A bucket seat on a robot ride is held by one of these at each side, between two flat pads on its flank, which leave room for bolt heads beside them, and three aluminium cross tubes, 40 mm wide with 5 mm corners, that lie at 0, 200 and 640 mm from the rear. Heights count from the tubes' tops: the seat has M8 threads 85 mm up, at 220 and 460 mm; the lap belt needs a 7/16 inch bolt 35 mm up, at 120 mm; and a stop button with two M6 threads, 48 mm apart, belongs under the rider's hand, 70 mm up at 340 mm. Shaking pushes each one sideways with 1.4 kN at the seat's screws, a gusset backs it at the middle tube, weight counts, and the halls need 800 a year.

Everything that has to be held lies in one upright plane against the seat's pads, so a flat plate is enough. It is laser cut from 6061-T6, which welds to the tubes, and it runs 14 mm past the centres of the first and last tube.

The sideways push sets the thickness. 1.4 kN at 85 mm bends the plate with 119 N m where it is welded, on the flats of the three tubes, 88 mm in all. At 8 mm that is 127 MPa, a third over the 96 or so that the alloy keeps beside a weld, so the gusset has to take part of it. At 6 mm it would be 225 MPa.

The plate rises to 107 mm only along the seat's screws and slopes down towards both ends, where nothing needs the height. The holes are plain clearance holes: 9 mm for the seat, 11.5 for the belt's bolt and 6.6 for the button.

The model, in CadQuery:

```python
"""Seat mount, lying flat: x is its height, with the tubes' tops at 65, and y runs forward, with the rear tube's centre at 260."""

import cadquery as cq

TUBE = 40
ADAPTER_T = 25
FRAME_REAR = 260
FRAME_FRONT = 900
SEAT_SCREW_X = 150
SEAT_SCREW_Z = (480, 720)
ANCHOR_HOLE = 11.5
LAP_ANCHOR = (100, 380)

FRAME_TOP = ADAPTER_T + TUBE
MOUNT_T = 8
MOUNT_OUTLINE = [(FRAME_TOP, FRAME_REAR - 14), (FRAME_TOP + 30, FRAME_REAR - 14), (SEAT_SCREW_X + 22, SEAT_SCREW_Z[0] - 30), (SEAT_SCREW_X + 22, SEAT_SCREW_Z[1] + 30),
                 (FRAME_TOP + 20, FRAME_FRONT + 14), (FRAME_TOP, FRAME_FRONT + 14)]
MOUNT_BOLTS = [(SEAT_SCREW_X, z) for z in SEAT_SCREW_Z]
BUTTON_AT, BUTTON_BOLTS = (135, sum(SEAT_SCREW_Z) / 2), [(0, -24), (0, 24)]  # the rider's stop button, under one hand

mount = (
    cq.Workplane("XY")
    .polyline(MOUNT_OUTLINE).close()
    .extrude(MOUNT_T)
    .edges("|Z and (not <X) and (not >X)").fillet(10)
    .edges("|Z and >X").fillet(20)
)
mount = (
    mount.faces(">Z").workplane(origin=(0, 0, MOUNT_T))
    .pushPoints(MOUNT_BOLTS).hole(9)
    .pushPoints([LAP_ANCHOR]).hole(ANCHOR_HOLE)
    .pushPoints([(BUTTON_AT[0] + x, BUTTON_AT[1] + y) for x, y in BUTTON_BOLTS]).hole(6.6)
)

result = mount
```
